When a drone has no power, somebody must still be able to open its cargo latch by hand. The latch turns on a flat horn, 5 mm thick, with a 3.4 mm hole 16 mm from its axis; this piece stands square on the horn's face at that hole, which is the datum. A closing spring of 0.7 mm wire also hooks onto it, 12 mm from the face, and pulls with 2.6 to 6.6 N while the horn swings through 100°. Fingers may pull with 50 N on the free length beyond the spring. It sits in the open under the aircraft, and 40 are needed a year.

A plain round pin suits both fingers and spring, because the hook can turn on it as the horn swings. I saw it from 6 mm bar in 6061-T6, face both ends, and turn the rest.

It is 44 mm long, so 31 mm is left beyond the spring for the fingers. A groove 2 mm wide and 4.5 mm in diameter, centred 12 mm from the horn, keeps the hook in place.

The groove is the weakest section. Fingers pulling 50 N at the middle of the free length act 16.5 mm from it: 825 N mm / 8.9 mm³ = 92 MPa, a third of the yield.

One end has an M3 thread, 8 mm deep in a 10 mm hole, for a screw through the horn. The hole stops short of the groove, so the groove's core is solid.

The part in build123d (millimetres):

```python
"""Release handle."""

from build123d import *

def mirrored(half):
    """A closed outline from its half on the +y side."""
    return [(x, -y) for x, y in half] + half[::-1]


POST_D = 6
POST_ENDS = {3: (0.5, 8, 10), 4: (0.7, 11.5, 13)}  # thread: pitch, tapped and drilled depth
EDGE = 0.3
HANDLE_L = 44
SPRING_PEG = (56, 16, 303)
HOOK_GROOVE = 4.5
JAW_T = 8
HANDLE_GROOVE = SPRING_PEG[1] - JAW_T / 2
CUT = Mode.SUBTRACT


def rod(d, z0, z1, at=((0, 0),), plane=Plane.XY, mode=Mode.ADD):
    with Locations(*[plane.location * Pos(x, y, (z0 + z1) / 2) for x, y in at]):
        Cylinder(d / 2, abs(z1 - z0), mode=mode)


def bore(d, z0, z1, at=((0, 0),), plane=Plane.XY):
    rod(d, z0, z1, at, plane, CUT)


def outline(points, radius=0, plane=Plane.XY):
    """A polygon with rounded corners; radius is one size, or one for each corner."""
    radii = radius if isinstance(radius, list) else [radius] * len(points)
    clockwise = sum(a[0] * b[1] - a[1] * b[0] for a, b in zip(points, points[1:] + points[:1])) < 0
    with BuildSketch(plane) as sketch:
        Polygon(*(points[::-1] if clockwise else points), align=None)
        for corner, r in zip(points, radii):
            if r:
                fillet(sketch.vertices().sort_by_distance((*corner, 0))[0], r)
    return sketch.sketch


def turned(points, radius=0, mode=Mode.ADD):
    revolve(outline(points, radius, Plane.XZ), Axis.Z, mode=mode)


pitch, tapped_to, drilled_to = POST_ENDS[3]
with BuildPart() as handle:
    rod(POST_D, 0, HANDLE_L)
    chamfer(handle.edges().filter_by(GeomType.CIRCLE), EDGE)
    turned([(r, HANDLE_GROOVE + z) for r, z in mirrored([(HOOK_GROOVE / 2, 1), (POST_D, 1)])], mode=CUT)  # for the spring's hook
    bore(3, 0, tapped_to)
    bore(3 - pitch, 0, drilled_to)

result = handle.part
```
